We need the front half of an outdoor charger's housing. Datum: housing centre, y up, z forward from the joint; mm.

- Rear half: outline 200 × 330 at its middles, sides bowed R1430, ends bowed R1500, corners R50; M4 inserts at (±71, ±64), (±71, ±138), tops at z 0. Its groove, 3.5 wide, runs 3.1 inside the outline, floor z −4.6, with a 2.8 cord to squeeze 20 to 30%. A 7 × 1.5 O-ring seals each screw.
- Cover panel: 2.5 thick, 319 high, 146 at its waist, sides hollow R430, ends bowed R1500, corners R41, flush at z 30, hides the screws. Pads 19 × 2.5 behind it at (±72, ±112), (±55, 0). A blade must lift it from below.
- Socket at (0, −90.5): nose 57.6 across, M4 screws at ±30.5 each way.
- Round it, a light ring: radius 55.5, flange 8 × 1.5, twelve guides 3 thick, 26.5° each, reaching z 19. LED board's seat z 17, three tapping screws at radius 63, 90/210/330°. Inside the ring, a bezel with two pegs 3 × 1, 42 above and below the socket's centre.
- Drain tube, 7 across, through the bottom at x 0, z 9.
- Clip screws: (36, 60), (22, 0), z 14.7.

Socket loads: 22 N m, 300 N. IP54, live parts inside; 20,000 yearly.

One PC V0 moulding does all of this. Its roof is 2.8 mm thick, and its side walls thin from 4 at the joint to 2.9 at the roof; inside corners between roof and walls are R1.4.

A tongue 2.5 high enters the groove and leaves 2.1 for the 2.8 cord, 25%. The screws stand in wells that open in the panel's recess, so the panel hides them. Under each well a 7.3 land meets the insert at z 0 and stops the squeeze; the O-ring lies round it in a 1.2 gap. Thin ribs tie the wells to the wall.

The light guides need twelve slots, which nearly cut the socket free of the roof. Ribs 2.2 wide between them reach down to z 19, so each bridge is 7 deep. The worst carries 2 × 22,000 / (12 × 55.5) = 66 N, about 7 MPa in bending over the slot. At the roof's 2.8 alone it would be near 38 MPa.

The drain hole is 6.5, tight on the tube. A slot 8 wide at the bottom edge admits the blade. One slide forms both.

The part in build123d (millimetres):

```python
"""Front shell."""

from math import atan2, cos, degrees, radians, sin, sqrt, tan
from build123d import *

BODY = (100, 165, 1430, 1500, 50)
FASCIA = (73, 159.5, -430, 1500, 41)
WALL, DRAFT, PLAY = 2.8, 1, 0.2
COVE_R, ROOT_R = WALL / 2, WALL / 4  # inside corners between walls, and at the roots of the wells, the clip bosses and the tongue
FACE_Z, SIDE_DRAFT = 30, 3.5
CHEEK_X, CHEEK_R, CHEEK_SLOPE = 75, 380, 30
FASCIA_T = 2.5
RECESS_Z = FACE_Z - FASCIA_T
ROOF_Z = RECESS_Z - WALL
FOOT, TONGUE, TONGUE_H = 4, 1.8, 2.5
SCREW_X, CORNER_Y, WAIST_Y = 71, 138, 64  # the screws go in from the front, under the fascia
SHELL_SCREWS = [(x, y) for x in (-SCREW_X, SCREW_X) for y in (-CORNER_Y, -WAIST_Y, WAIST_Y, CORNER_Y)]
SCREW_RIBS = [Location((x, y), degrees(atan2(y / 2 if abs(y) == CORNER_Y else 0, x))) for x, y in SHELL_SCREWS]  # toward the nearest wall
SCREW_WELL = 8.8
WELL_BOSS = 13
SCREW_SEAT_Z = 4
SCREW_LAND = 7.3
PADS, PAD_D, PAD_T = [(s * x, y) for s in (-1, 1) for x, y in ((72, 112), (55, 0), (72, -112))], 19, 2.5  # they hold the fascia
PRY_W, PRY_H, PRY_L = 8, 1.2, 9
FASCIA_GATE, VESTIGE = 12, 0.7  # room for what stays of a gate
INSERT_D = 5
INSERT_L = 8
M4_HOLE = 4.5
M4_BOSS = 9.5
TAP_HOLE = 2.4
TAP_BOSS = 6.4
TAP_DEPTH = 8.8
SOCKET_Y = -90.5
RING_R, RING_W = 55.5, 3
RING_FLANGE_W, RING_FLANGE_T, RING_ARCS, RING_ARC, RING_END_Z = 8, 1.5, 12, 26.5, 19
LED_BOARD_Z = 15.4
LED_SCREWS = [(63 * cos(radians(a)), 63 * sin(radians(a))) for a in (90, 210, 330)]
BRIDGE_R, BRIDGE_RIB = (48.5, 69), 2.2
BEZEL_PEGS = [(0, -42), (0, 42)]
PEG_D = 3
PEG_H = 1
SOCKET_SCREWS = [(x, y) for x in (-30.5, 30.5) for y in (-30.5, 30.5)]
FINE_DRAFT = 0.6
NOSE_HOLE = 29.1
DRAIN_Z = 9
HOSE_HOLE = 6.5
SQUEEZED = 1.2
BOARD_T = 1.6
CLIP_BOSS_H = INSERT_L + 2
FRONT_CLIPS = [Pos(x, y, ROOF_Z - CLIP_BOSS_H) * Rot(180, 0, 0) for x, y in ((36, 60), (22, 0))]
BASE = (Align.CENTER, Align.CENTER, Align.MIN)
CUT = Mode.SUBTRACT


def outline(sizes, inset=0):
    """Eight tangent arcs: bowed or hollow sides, bowed ends and round corners."""
    w, h, side, end, corner = (size - inset for size in sizes)
    a, b = Vector(w - side, 0), Vector(0, h - end)
    ra, rb, span, way = abs(side - corner), end - corner, (b - a).length, (b - a).normalized()
    along = (ra**2 - rb**2 + span**2) / (2 * span)
    c = max((a + way * along + Vector(-way.Y, way.X) * s * sqrt(ra**2 - along**2) for s in (-1, 1)), key=lambda v: v.Y)
    p, q = a + (c - a).normalized() * abs(side), b + (c - b).normalized() * end
    with BuildSketch() as plan:
        with BuildLine():
            for s in (-1, 1):
                ThreePointArc((s * p.X, -p.Y), (s * w, 0), (s * p.X, p.Y))
                ThreePointArc((-q.X, s * q.Y), (0, s * h), (q.X, s * q.Y))
                for t in (-1, 1):
                    RadiusArc((s * p.X, t * p.Y), (s * q.X, t * q.Y), -s * t * corner)
        make_face()
    return plan.face()


def oblong(x0, y0, x1, y1, corner=0):
    with BuildSketch() as plan:
        with Locations(((x0 + x1) / 2, (y0 + y1) / 2)):
            Rectangle(x1 - x0, y1 - y0)
        if corner:
            fillet(plan.vertices(), corner)
    return plan.face()


def drafted(face, z0, z1, draft=DRAFT):
    """The face at z0, drawn to z1 and narrowing on the way (widening with a negative draft)."""
    face = face if face.normal_at().Z > 0 else -face
    solid = Solid.extrude(face, (0, 0, abs(z1 - z0)))
    if draft:
        sides = [f for f in solid.faces() if abs(f.normal_at().Z) < 0.5]
        solid = solid.draft(sides, Plane.XY, draft)
    return Pos(0, 0, z0) * (solid if z1 > z0 else solid.mirror(Plane.XY))


def post(d, z0, z1, draft=DRAFT, mode=Mode.ADD):
    """A boss or a cored hole at each current place: d across at z0, narrowing toward z1."""
    with Locations(Location((0, 0, z0), (0 if z1 > z0 else 180, 0, 0))):
        if draft:
            Cone(d / 2, d / 2 - abs(z1 - z0) * tan(radians(draft)), abs(z1 - z0), align=BASE, mode=mode)
        else:
            Cylinder(d / 2, abs(z1 - z0), align=BASE, mode=mode)


def band(radius, width, z0, z1, draft=DRAFT, arc=360):
    """A ring, or an arc of one about +x, that narrows from z0 to z1."""
    lean = abs(z1 - z0) * tan(radians(draft))
    with BuildPart() as ring:
        with BuildSketch(Plane.XZ):
            Polygon((radius - width / 2, z0), (radius + width / 2, z0), (radius + width / 2 - lean, z1), (radius - width / 2 + lean, z1), align=None)
        revolve(axis=Axis.Z)
        if arc < 360:
            reach = 2 * radius
            wedge = Face(Wire.make_polygon([(0, 0), (reach, -reach * tan(radians(arc / 2))), (reach, reach * tan(radians(arc / 2)))]))
            add(drafted(wedge, z0, z1, draft), mode=Mode.INTERSECT)
    return ring.part


def roots(part, z):
    """The edges round all that stands on, or opens in, the faces at z."""
    faces = part.faces().filter_by(Plane.XY).filter_by_position(Axis.Z, z - 0.01, z + 0.01)
    return [edge for face in faces for wire in face.inner_wires() for edge in wire.edges()]


def front_form(inset, top, draft, sink):
    """The front shell's body with its two conical cheeks, which lie lower by sink."""
    run, slope = 40, tan(radians(CHEEK_SLOPE))
    with BuildPart() as cheek:
        with BuildSketch(Plane.XZ):
            Polygon((CHEEK_X - run / 4, FACE_Z + run / 4 * slope), (CHEEK_X + run, FACE_Z - run * slope), (CHEEK_X + run, FACE_Z + run / 4 * slope), align=None)
        revolve(axis=Axis((CHEEK_X + CHEEK_R, 0, 0), (0, 0, 1)), revolution_arc=60)
    right = Pos(0, 0, -sink / cos(radians(CHEEK_SLOPE))) * cheek.part.rotate(Axis((CHEEK_X + CHEEK_R, 0, 0), (0, 0, 1)), -30)
    with BuildPart() as form:
        add(drafted(outline(BODY, inset), 0, top, draft))
        if not inset:
            fillet(form.edges().group_by(Axis.Z)[-1], 1.2)
        add([right, Rot(0, 0, 180) * right], mode=CUT)
    return form.part


def pry_slot():
    """A blade goes in here from below and lifts the fascia off its pads; it also drains the recess."""
    return drafted(oblong(-PRY_W / 2, -BODY[1] - 1, PRY_W / 2, PRY_L - BODY[1]), RECESS_Z, RECESS_Z - PRY_H, 0)


with BuildPart() as room:
    add(front_form(FOOT, ROOF_Z, DRAFT, WALL))
    fillet([e for e in room.edges() if all(v.Z > 1 for v in e.vertices())], COVE_R)
    with Locations(*SHELL_SCREWS):  # each land carries an O-ring and stops the squeeze of the seals
        post(WELL_BOSS, SQUEEZED, FACE_Z, -DRAFT, CUT)
        post(SCREW_LAND, 0, SQUEEZED, 0, CUT)
    with Locations(*FRONT_CLIPS):
        post(M4_BOSS, 0, -CLIP_BOSS_H, -DRAFT, CUT)
    fillet(roots(room, ROOF_Z), ROOT_R)
    with Locations(*SCREW_RIBS):  # ribs tie the bosses to the wall
        add(drafted(oblong(SCREW_WELL / 2 + 1, -0.7, BODY[0] - SCREW_X, 0.7), 2, FACE_Z, -FINE_DRAFT), mode=CUT)
    with Locations(*PADS):
        post(PAD_D + 4.2, ROOF_Z - PAD_T, ROOF_Z, -30, CUT)
    with Locations((0, SOCKET_Y)):
        add(band(RING_R, RING_FLANGE_W + 6, ROOF_Z, ROOF_Z - RING_FLANGE_T, 30), mode=CUT)
        with PolarLocations(0, RING_ARCS, 180 / RING_ARCS):  # thin, deep ribs carry the plug's weight past the light guides
            add(drafted(oblong(BRIDGE_R[0], -BRIDGE_RIB / 2, BRIDGE_R[1], BRIDGE_RIB / 2), ROOF_Z, RING_END_Z, FINE_DRAFT), mode=CUT)
        with Locations(*LED_SCREWS):
            post(TAP_BOSS, LED_BOARD_Z + BOARD_T, ROOF_Z, -DRAFT, CUT)
with BuildPart() as shell:
    add(front_form(0, FACE_Z, SIDE_DRAFT, 0))
    add(room.part, mode=CUT)
    add(drafted(outline(BODY, FOOT - TONGUE), 0, -TONGUE_H))
    add(drafted(outline(BODY, FOOT), 0, -TONGUE_H, -DRAFT), mode=CUT)
    fillet(roots(shell, 0), ROOT_R)
    add([drafted(outline(FASCIA, -PLAY), RECESS_Z, FACE_Z, -2), pry_slot()], mode=CUT)
    add(drafted(oblong(-FASCIA_GATE / 2 - 1, FASCIA[1] - 4, FASCIA_GATE / 2 + 1, FASCIA[1]), RECESS_Z, RECESS_Z - VESTIGE), mode=CUT)
    with Locations(*SHELL_SCREWS):
        post(SCREW_WELL, SCREW_SEAT_Z, RECESS_Z, -DRAFT, CUT)
        post(M4_HOLE, 0, SCREW_SEAT_Z, 0, CUT)
    with Locations(*PADS):
        post(PAD_D + 1, RECESS_Z - PAD_T, RECESS_Z, -30, CUT)
    with Locations(*FRONT_CLIPS):
        post(INSERT_D, 0, -CLIP_BOSS_H, 0, CUT)
    with Locations(Location((0, -BODY[1], DRAIN_Z), (-90, 0, 0))):
        post(HOSE_HOLE, 0, FOOT + 1, 0, CUT)
    with Locations((0, SOCKET_Y)):
        post(2 * NOSE_HOLE, ROOF_Z, RECESS_Z, 0, CUT)
        add(band(RING_R, RING_FLANGE_W + 2 * PLAY, RECESS_Z, RECESS_Z - RING_FLANGE_T), mode=CUT)
        with PolarLocations(0, RING_ARCS):
            add(band(RING_R, RING_W + 3 * PLAY, ROOF_Z - RING_FLANGE_T, RECESS_Z - RING_FLANGE_T, DRAFT, RING_ARC + 1), mode=CUT)
        with Locations(*BEZEL_PEGS):
            post(PEG_D + PLAY, RECESS_Z, RECESS_Z - PEG_H - VESTIGE, 0, CUT)
        with Locations(*SOCKET_SCREWS):
            post(M4_HOLE, ROOF_Z, RECESS_Z, 0, CUT)
        with Locations(*LED_SCREWS):
            post(TAP_HOLE, LED_BOARD_Z + BOARD_T, LED_BOARD_Z + BOARD_T + TAP_DEPTH, 0, CUT)

result = shell.part
```
